This spring contact joins one pad of a clamped chip to a hole in a 1.6 mm board. Datum: chip axis (x) and board top (z); mm.
- The pad, 0.25 wide and centred at x 1.3, comes down to z 8.35. The unloaded tip must reach z 8.55 and press with 0.15 to 0.30 N.
- The nearest neighbour stands 0.5 away.
- The tip passes a slot 0.26 wide, from x 1.1 to 2.1.
- Ceiling over the contact: from z 7.35 at x 1.8 to z 9.05 at x 5.2, then level to x 6.05.
- Resin carrier: groove 0.17 wide, x 1.7 to 6.5, z 4.8 to 5.8. Below it, slots 0.6 long at x 2.5 and 6.05 run down to z 3.2. The contact must hold itself there and be pushed in from above.
- Board hole at x 2.5, for soldering.
- 1 A, 50 milliohm; −55 to 155 °C; 160,000 a year.

One flat blank does the whole job. It is stamped from 0.15 mm beryllium copper, mill-hardened to 930 MPa, and gold plated. Standing on edge, it leaves 0.35 mm to its neighbour, and with no bends the tip height comes straight from the die.

The stem rises at x 5.2, and a beam slopes down from it to a knee under the tip. It deepens from about 0.18 to 0.29 mm toward the root, which spreads the bending. The stroke is 0.2 mm, and I estimate 0.23 N. Stress at the root is 0.23 × 3.87/(0.15 × 0.29²/6), about 420 MPa. The root stands about as high as the tip, so the tip moves mostly downward and wipes little.

The foot fills the carrier's groove. Its outer end is a free shoulder, directly over a tang with a 0.66 mm barb, so the pressing force does not pass through the spring. The tail ends 2.3 mm below the board's top, 0.7 mm past its far side.

The part in build123d (millimetres):

```python
"""Inner contact, flat as stamped: x from the chip's axis, y up from the board's top (the brief's z), thickness along z."""

from build123d import *

PLAY, NIP = 0.2, 0.05  # running and close clearance
TIP_R = 1.33
BASE_H = 10.5
TAIL_ROWS = (2.5, 3.5, 4.5)
GUIDE_T = 1.9
SEAT_Z = BASE_H - GUIDE_T
DECK_Z = 3.2
DECK_TOP = 5.8
STRIP_T, TIP_W, TAIL_W, TAIL_L, CONTACT_FILLET = 0.15, 0.25, 0.45, 2.3, 0.1
TIP_Z = SEAT_Z - NIP
KNEE_Z, ROOT_X, ROOT_Z, BEAM_H, ROOT_R = 6.7, 5.2, 8.6, 0.32, 0.25
FOOT_X, FOOT_L, FOOT_H, STEM_W = 4.1, 4.6, 1, 0.6
TANG_X, TANG_W, TANG_H = 6.05, 0.66, 0.7
FOOT_Z = DECK_TOP - FOOT_H
row = TAIL_ROWS[0]

inner, outer, stem = TIP_R - TIP_W / 2, TIP_R + TIP_W / 2, ROOT_X + STEM_W
hanging = (Align.CENTER, Align.MAX)
with BuildPart() as contact:
    with BuildSketch() as flat:
        # Foot; its outer end is a free shoulder, on which the tang is pressed home
        with Locations((FOOT_X, DECK_TOP)):
            Rectangle(FOOT_L, FOOT_H, align=hanging)
        for x, end in ((row, -TAIL_L), (TANG_X, DECK_Z)):
            with Locations((x, DECK_TOP)):
                RectangleRounded(TAIL_W, DECK_TOP - end, STRIP_T, align=hanging)
        fillet(flat.vertices().filter_by(lambda v: v.Y > FOOT_Z - NIP and v.X < TANG_X), CONTACT_FILLET)
        barb = [(TAIL_W / 2, 0), (TANG_W / 2, TANG_H - PLAY), (TANG_W / 2, TANG_H)]
        with Locations((TANG_X, DECK_Z + PLAY)):
            Polygon(*barb, *[(-x, y) for x, y in barb[::-1]], align=None)
        # Stem, tapered beam and tip
        Polygon((ROOT_X, DECK_TOP), (stem, DECK_TOP), (stem, ROOT_Z + BEAM_H), (ROOT_X, ROOT_Z + BEAM_H),
                (outer, KNEE_Z + BEAM_H), (outer, TIP_Z - TIP_W / 2), (inner, TIP_Z - TIP_W / 2), (inner, KNEE_Z),
                (ROOT_X, ROOT_Z), align=None)
        for corner, radius in (((ROOT_X, ROOT_Z), ROOT_R), ((ROOT_X, DECK_TOP), ROOT_R), ((stem, ROOT_Z), ROOT_R),
                               ((outer, KNEE_Z + BEAM_H), CONTACT_FILLET), ((inner, KNEE_Z), CONTACT_FILLET)):
            fillet(flat.vertices().sort_by_distance(corner)[0], radius)
        with Locations((TIP_R, TIP_Z)):
            Circle(TIP_W / 2, align=hanging)
    extrude(amount=STRIP_T)

result = contact.part
```
